A ball nut sits in a steel carrier and must not shift when the load reverses. This part closes the carrier behind it.

- Datum: the ball nut's rear face, rearward positive. The nut is 50 mm outside.
- Carrier: M55 × 1.5 thread from 1.5 to 9, where the carrier ends; ahead of the thread, a relief of 55.6 mm.
- Screw: 32 mm, turning through the middle at up to 2,400 rpm.
- The rotor's hub begins at 15 with the rod fully in.
- Load: 13.4 kN rearward at peak, thousands of reversals.
- It is tightened from the rear, before the carrier goes into the rotor. The carrier's wall surrounds it, so no spanner reaches it from the side.
- Greased and closed in. Yearly need: 300.

Only 9 mm of carrier is left behind the nut, so the cap is a short threaded ring that ends flush with it. I turn it from hollow 42CrMo4 bar and blacken it.

A plain nose, 49 mm across and 1.5 mm long, reaches through the thread relief and presses on the nut. The remaining 7.5 mm is M55 × 1.5 thread. After the chamfers about 5 mm is full thread. If half of that length is steel at the shear line, the area is π × 54 × 5 × 0.5 = 424 mm², and 13.4 kN gives 32 MPa.

The 36 mm bore leaves 2 mm round the turning screw. For tightening, the rear face has four holes, 4 mm in diameter and 4 mm deep on a 45 mm circle, for a face pin spanner. They are blind, so the face that presses on the nut stays whole.

The thread alone would not keep the cap from working loose under the reversals. Both threads are therefore degreased and wetted with locking compound, kept off the nut's balls, and the cap tightened to 150 N m with a tubular four-pin spanner that passes over the screw. At a friction of 0.15 that clamps the nut with 150,000 / (0.24 + 0.15 × (31.2 + 21.4)) = 18,400 N, more than the 13.4 kN that pulls at it. Even if the two loads add up in full, the thread carries 31.8 kN, or 75 MPa, which is little for 42CrMo4.

The model, in CadQuery:

```python
"""Locking cap."""

import math
import cadquery as cq

BREAK = 0.3
DRILL_ANGLE = 118
THREAD_LEAD_IN = 1.2
CARRIER_M = 55
CARRIER_THROAT = 36
CAP_L, CAP_NOSE_D, CAP_NOSE_L, CAP_PCD, CAP_PIN_D, CAP_PIN_DEPTH = 9, 49, 1.5, 45, 4, 4


def blind_hole(drill, drill_depth):
    """A drilled hole with its point."""
    point = drill / 2 / math.tan(math.radians(DRILL_ANGLE / 2))
    corners = [(0, 0), (drill / 2, 0), (drill / 2, -drill_depth), (0, -drill_depth - point)]
    return cq.Workplane("XZ").polyline(corners).close().revolve(360, (0, 0, 0), (0, 1, 0)).val()


nose = cq.Workplane("YZ").circle(CAP_NOSE_D / 2).extrude(CAP_NOSE_L)
bore = cq.Workplane("YZ").circle(CARRIER_THROAT / 2).extrude(CAP_L)

cap = (
    cq.Workplane("YZ", origin=(CAP_NOSE_L, 0, 0))
    .circle(CARRIER_M / 2)
    .extrude(CAP_L - CAP_NOSE_L)
    .edges("%CIRCLE")
    .chamfer(THREAD_LEAD_IN)
    .union(nose)
    .cut(bore)
)
cap = cap.edges("%CIRCLE").edges(cq.selectors.RadiusNthSelector(0)).chamfer(BREAK)

# for a face pin spanner
pin_hole = blind_hole(CAP_PIN_D, CAP_PIN_DEPTH)
pin_holes = (
    cq.Workplane("YZ", origin=(CAP_L, 0, 0))
    .polarArray(CAP_PCD / 2, 0, 360, 4)
    .eachpoint(lambda loc: pin_hole.moved(loc), True)
)

result = cap.cut(pin_holes)
```
